Between a ball screw's bearings and its locknut we need a distance piece. Heights count from the top of the bearing pair.

The journal is 15 mm round and ends at 22 mm. Its thread begins at 9 mm. The bearings' inner rings are 20.4 mm across, and only they may be touched. A fixed cap with a 27 mm bore surrounds the journal up to 10.3 mm. The locknut is 8 mm high and 25 mm across. It has to stand above the cap, where a hook spanner can grip it, with its whole height on the journal.

The nut presses with about 5 kN. The piece turns with the screw at up to 3,000 rpm. 12 a year.

The length has a narrow window: over 10.3 mm to lift the nut out of the cap, and at most 14 mm to keep it wholly on the journal. At 12 mm the nut stands 1.7 mm clear of the cap, and the thread starts 3 mm below it, so the nut can't run out of thread before it clamps.

An outside diameter of 20 mm stays on the inner ring and leaves 3.5 mm to the cap. The bore is 15.1 mm, so the sleeve slides over the journal. A 0.5 mm chamfer in one end leaves the smallest face, 111 mm², where 5 kN gives 45 MPa.

It is turned and bored from free-cutting steel bar and parted off. The back is then faced, since both ends must be parallel or the nut would bend the journal.

CAD program (FreeCAD, mm):

```python
"""Screw spacer."""

import FreeCAD as App
import Part
from FreeCAD import Vector

JOURNAL_D = 15
SPACER_L = 12
LEAD_IN = 0.5


def sleeve(bore, outside, length):
    r, big = bore / 2, outside / 2
    ring = Part.makeCylinder(big, length).cut(Part.makeCylinder(r, length))
    rim = [
        e for e in ring.Edges
        if isinstance(e.Curve, Part.Circle)
        and abs(e.Curve.Radius - r) < 1e-6
        and abs(e.Curve.Center.z - length) < 1e-6
    ]
    return ring.makeChamfer(LEAD_IN, rim)


SCREW_SPACER = (JOURNAL_D + 0.1, 20, SPACER_L)


def make_screw_spacer():
    return sleeve(*SCREW_SPACER)


result = make_screw_spacer()
Part.show(result)
```
